In a motor's spring-applied brake this part is the electromagnet's yoke: from 21.6 V upward its coil must pull a 60 mm armature across 0.15 mm against 180 N of springs. Measured from its pole face, with angles anticlockwise as seen from behind, it seats 16 mm behind on a shield with a 28 H6 bore, in which a 6001 bearing starts 2 mm behind that seat, and M3 screws on a 53 mm circle at 45°, 165° and 285°; on the same circle at the face it takes six 4.4 mm springs, 10.15 mm long as fitted to the armature, every 60° from 0°, and three M3 screws at 30°, 150° and 270°. The coil's bobbin is a ring 33.2 to 45.8 mm across and 12.2 mm long, with a 3.6 mm wide tongue and two 1.2 mm leads at 90°, a 14 mm shaft turns inside, and the 68 mm housing bore must keep a 3 mm lane for other leads; 3,000 are made a year.

The yoke has to carry flux, so it is soft S235, turned from bar in one piece with no joint in the magnetic path. Zinc keeps off rust.

A ring pocket from 33 to 46 mm, 12.5 mm deep, takes the bobbin 0.3 mm below the pole face. Behind it 3.5 mm of steel closes the circuit. The outside is 60 mm, which leaves 4 mm for the passing leads.

Springs and screws share the 53 mm circle because it is the middle of the outer pole: a 4.7 mm spring hole leaves 1.15 mm of steel on each side. The rear threads lie halfway between a spring hole and a front thread, so the blind holes overlap in depth without meeting.

Spring holes are 10 mm deep, which with the air gap gives the fitted length. A 4 mm slot, 8 mm deep, lets tongue and leads out. The 27.98 mm pilot, 1.2 mm long, centres the body.

The model, in FreeCAD:

```python
"""Brake body."""

import math

import FreeCAD as App
import Part
from FreeCAD import Vector

PITCH = {3: 0.5, 4: 0.7}
LEAD_IN = 0.5
EDGE_BREAK = 0.3
PILOT_PLAY = 0.02
REAR_BEARING = (12, 28, 8)  # 6001
BRAKE_D, BRAKE_L, BRAKE_BORE, BRAKE_PILOT_L = 60, 16, 20, 1.2
POCKET_ID, POCKET_OD, POCKET_DEPTH = 33, 46, 12.5
BRAKE_SLOT_W, BRAKE_SLOT_DEPTH = 4, 8
BRAKE_CIRCLE, SPACER_ANGLES, BRAKE_MOUNT_ANGLES = 53, (30, 150, 270), (45, 165, 285)
SPACER_THREAD, SPACER_DRILL, BRAKE_MOUNT_THREAD, BRAKE_MOUNT_DRILL = 8, 10.5, 7.5, 10
SPRINGS = 6
SPRING_HOLE, SPRING_DEPTH = 4.7, 10

UP, DOWN = Vector(0, 0, 1), Vector(0, 0, -1)


def polar(radius, angle):
    return radius * math.cos(math.radians(angle)), radius * math.sin(math.radians(angle))


def on_circle(diameter, angles, z=0):
    return [Vector(*polar(diameter / 2, a), z) for a in angles]


def section(corners):
    """Half section of a round piece. A corner is (r, z), or (r, z, chamfer)."""
    places = [Vector(c[0], 0, c[1]) for c in corners]
    points = []
    for i, corner in enumerate(corners):
        here = places[i]
        if len(corner) == 3:
            for neighbour in (places[i - 1], places[(i + 1) % len(places)]):
                points.append(here + (neighbour - here).normalize() * corner[2])
        else:
            points.append(here)
    return Part.Face(Part.makePolygon(points + points[:1]))


def tapped_holes(places, direction, size, thread, drill):
    """Blind tapped holes, from each place along the direction."""
    holes = []
    for p in places:
        holes.append(Part.makeCylinder(size / 2, thread, p, direction))
        holes.append(Part.makeCylinder((size - PITCH[size]) / 2, drill, p, direction))
    return holes


BRAKE_BACK = [
    ((REAR_BEARING[1] - PILOT_PLAY) / 2, BRAKE_L + BRAKE_PILOT_L, EDGE_BREAK),
    ((REAR_BEARING[1] - PILOT_PLAY) / 2, BRAKE_L),
    (BRAKE_D / 2, BRAKE_L, 2 * LEAD_IN),
]
SPRING_ANGLES = [360 * k / SPRINGS for k in range(SPRINGS)]

body = section([
    (BRAKE_BORE / 2, 0, EDGE_BREAK),
    (BRAKE_BORE / 2, BRAKE_L + BRAKE_PILOT_L, EDGE_BREAK),
    *BRAKE_BACK,
    (BRAKE_D / 2, 0, EDGE_BREAK),
]).revolve(Vector(0, 0, 0), UP, 360)

pocket = Part.makeCylinder(POCKET_OD / 2, POCKET_DEPTH).cut(Part.makeCylinder(POCKET_ID / 2, POCKET_DEPTH))
body = body.cut(pocket)

slot_length = BRAKE_D / 2 - POCKET_ID / 2
slot = Part.makeBox(
    BRAKE_SLOT_W, slot_length, BRAKE_SLOT_DEPTH,
    Vector(-BRAKE_SLOT_W / 2, BRAKE_CIRCLE / 2 - slot_length / 2, 0),
)
body = body.cut(slot)

for p in on_circle(BRAKE_CIRCLE, SPRING_ANGLES):
    body = body.cut(Part.makeCylinder(SPRING_HOLE / 2, SPRING_DEPTH, p, UP))
for hole in tapped_holes(on_circle(BRAKE_CIRCLE, SPACER_ANGLES), UP, 3, SPACER_THREAD, SPACER_DRILL):
    body = body.cut(hole)
for hole in tapped_holes(on_circle(BRAKE_CIRCLE, BRAKE_MOUNT_ANGLES, BRAKE_L), DOWN, 3, BRAKE_MOUNT_THREAD, BRAKE_MOUNT_DRILL):
    body = body.cut(hole)

result = body
Part.show(result)
```
